The pump motor of our pool robot lies in a plastic tube, with an 8 mm shaft out of both ends. This piece closes one end against 2.5 m of water; 40,000 a year.

Datum: the tube's end face, z outward.

- Tube: bore 77.7 mm, face 90 mm across, four 3.5 mm screws at 46.5 mm radius.
- Motor: its end face lies 6 mm inside; at the other end of the tube 8 mm, with a 2 mm wave washer (30.5 x 38 mm) between. One design serves both. A 30 mm bearing boss reaches to 1.5 mm inside. A 5.4 mm hole, 26 mm off the axis and in line with one of the tube's screws, takes the motor's torque, 0.9 N m at most.
- Sealing: O-ring 80 x 2.5; two shaft seals 8 x 19 x 7 with grease between.
- Outside: a water duct, bore 71 mm, seated at z = 4 on two 3.5 mm screws at 51 mm radius. It must come off without opening the motor. The propeller starts at z = 40.

Everything centres on the shaft, so one stiff piece locates tube, motor, seals and duct. I mould it in PBT with 30% glass, which stays true to size in water.

The plate is 4 mm thick. Its O-ring groove is 1.9 mm deep, which squeezes the ring by a quarter. Inside, an outer ring centres the cap in the tube. An inner ring fits round the bearing boss and reaches 6 mm in, to the motor or the wave washer. The washer takes up length errors, so the plate always seats on its face.

A 5 mm peg, 11 mm long, enters the motor's hole. If one peg takes all the torque, 35 N bends it with about 23 MPa.

Outside, a boss to z = 20.5 holds both seals, 3 mm apart. Its 19 mm seat is moulded small and bored on the lathe, since the seals need it round and true. A low ring centres the duct, whose two screws have bosses between the cap's own four.

The model, in CadQuery:

```python
"""End cap."""

import math
import cadquery as cq

DRAFT = 1
LEAD_IN = 0.5
MOTOR_R = 38
MOTOR_REAR = 50
MOTOR_BOSS_D = 30
WAVE = (30.5, 38, 0.4)
SHAFT_D = 8
HOUSING_HALF = 56
FLANGE_R = 45
BOLT_R = 46.5
LOBE_D = 7.6
END_CAP_T, PEG_R, PEG_D, PEG_L = 4, 26, 5, 11
DUCT_BOLT_R, DUCT_BOSS_L, DUCT_PILOT_H = 51, 8, 3
SEAL = (8, 19, 7)
SEAL_Y = (59.5, 69.5)  # two at each end, with waterproof grease packed between them
O_RING, O_GROOVE = (80, 2.5), (3.3, 1.9)
GUARD_R = 35
MID = (3.5, 2.8, 3.9, 7.5)
SEAL_BOSS_Z = SEAL_Y[1] + SEAL[2] - HOUSING_HALF


def tan(angle):
    return math.tan(math.radians(angle))


def boss(d, height):
    """A drafted post standing on z = 0, d across at its top."""
    return cq.Solid.makeCone(d / 2 + height * tan(0.7), d / 2, height)


def hanging(d, height):
    """A drafted post that hangs down to z = 0, d across at its foot."""
    return cq.Solid.makeCone(d / 2, d / 2 + height * tan(0.7), height)


def pilot(screw, depth):
    """The drafted hole that a thread-forming screw goes into, down from z = 0."""
    lean = depth / 2 * tan(0.7)
    return cq.Solid.makeCone(
        screw[1] / 2 + lean, screw[1] / 2 - lean, depth, cq.Vector(0, 0, 0), cq.Vector(0, 0, -1)
    )


def lobes(inset=0):
    return cq.Workplane("XY").polarArray(BOLT_R - inset, 0, 360, 4)


def duct_ears(inset=0, z=0):
    """Between the cap's own screws, so that the duct comes off without opening the motor."""
    return cq.Workplane("XY", origin=(0, 0, z)).polarArray(DUCT_BOLT_R - inset, 45, 360, 2)


def ring(points):
    """A ring about the shaft, from its (radius, z) section."""
    return cq.Workplane("XZ").polyline(points).close().revolve(360, (0, 0, 0), (0, 1, 0))


def end_cap(seat_d):
    """On the housing's face, z outward. Only its O-ring's face seats: the motor lies between the rear cap and a wave washer."""
    depth = SEAL_BOSS_Z - SEAL_Y[0] + HOUSING_HALF
    screw_hole = cq.Solid.makeCone(MID[2] / 2, MID[2] / 2 + END_CAP_T * tan(DRAFT), END_CAP_T)
    ear_post = hanging(MID[3], DUCT_BOSS_L)
    ear_pilot = pilot(MID, END_CAP_T + DUCT_BOSS_L - 1)
    cap = (
        cq.Workplane("XY")
        .circle(FLANGE_R)
        .extrude(END_CAP_T, taper=DRAFT)
        .union(lobes(4).slot2D(8 + LOBE_D + 1, LOBE_D + 1).extrude(END_CAP_T, taper=DRAFT))
        .union(duct_ears(5).slot2D(10 + MID[3] + 2, MID[3] + 2).extrude(END_CAP_T, taper=DRAFT))
        .cut(lobes().eachpoint(lambda loc: screw_hole.moved(loc), True))
        .union(duct_ears(z=-DUCT_BOSS_L).eachpoint(lambda loc: ear_post.moved(loc), True))
        .cut(duct_ears(z=END_CAP_T).eachpoint(lambda loc: ear_pilot.moved(loc), True))
    )

    # Outside: the seals' boss, and the pilot that centres the duct
    seal_boss = boss(SEAL[1] + 6, SEAL_BOSS_Z - END_CAP_T)
    cap = cap.union(cq.Workplane(obj=seal_boss).translate((0, 0, END_CAP_T)))
    pilot_r, top = GUARD_R + 0.5 - 0.1, END_CAP_T + DUCT_PILOT_H
    cap = cap.union(
        ring(
            [
                (pilot_r - 2.4, END_CAP_T),
                (pilot_r, END_CAP_T),
                (pilot_r - 0.05, top - LEAD_IN),
                (pilot_r - LEAD_IN, top),
                (pilot_r - 2.3, top),
            ]
        )
    )

    # Inside: the outer ring centres the cap in the housing, the inner one the motor, and a peg clocks it and takes its torque
    for outer, inner, deep in (
        (MOTOR_R + 0.7, MOTOR_R - 2, 5),
        (WAVE[1] / 2, MOTOR_BOSS_D / 2 + 0.05, HOUSING_HALF - MOTOR_REAR),
    ):
        lean = deep * tan(0.6)
        cap = cap.union(
            ring([(inner, 0), (outer, 0), (outer - lean, -deep), (inner + lean, -deep)])
        )
    peg = cq.Workplane(obj=hanging(PEG_D, PEG_L)).faces("<Z").edges().chamfer(LEAD_IN)
    cap = cap.union(peg.translate((0, -PEG_R, -PEG_L)))

    groove = (
        cq.Workplane("XY")
        .circle((sum(O_RING) + O_GROOVE[0]) / 2)
        .circle((sum(O_RING) - O_GROOVE[0]) / 2)
        .extrude(O_GROOVE[1])
    )
    return (
        cap.cut(groove)
        .faces(">Z")
        .workplane(origin=(0, 0, 0))
        .cboreHole(SHAFT_D + 3, seat_d, depth)
    )


cap = end_cap(SEAL[1])
result = cap.faces(">Z").edges(cq.selectors.RadiusNthSelector(0)).chamfer(LEAD_IN)
```
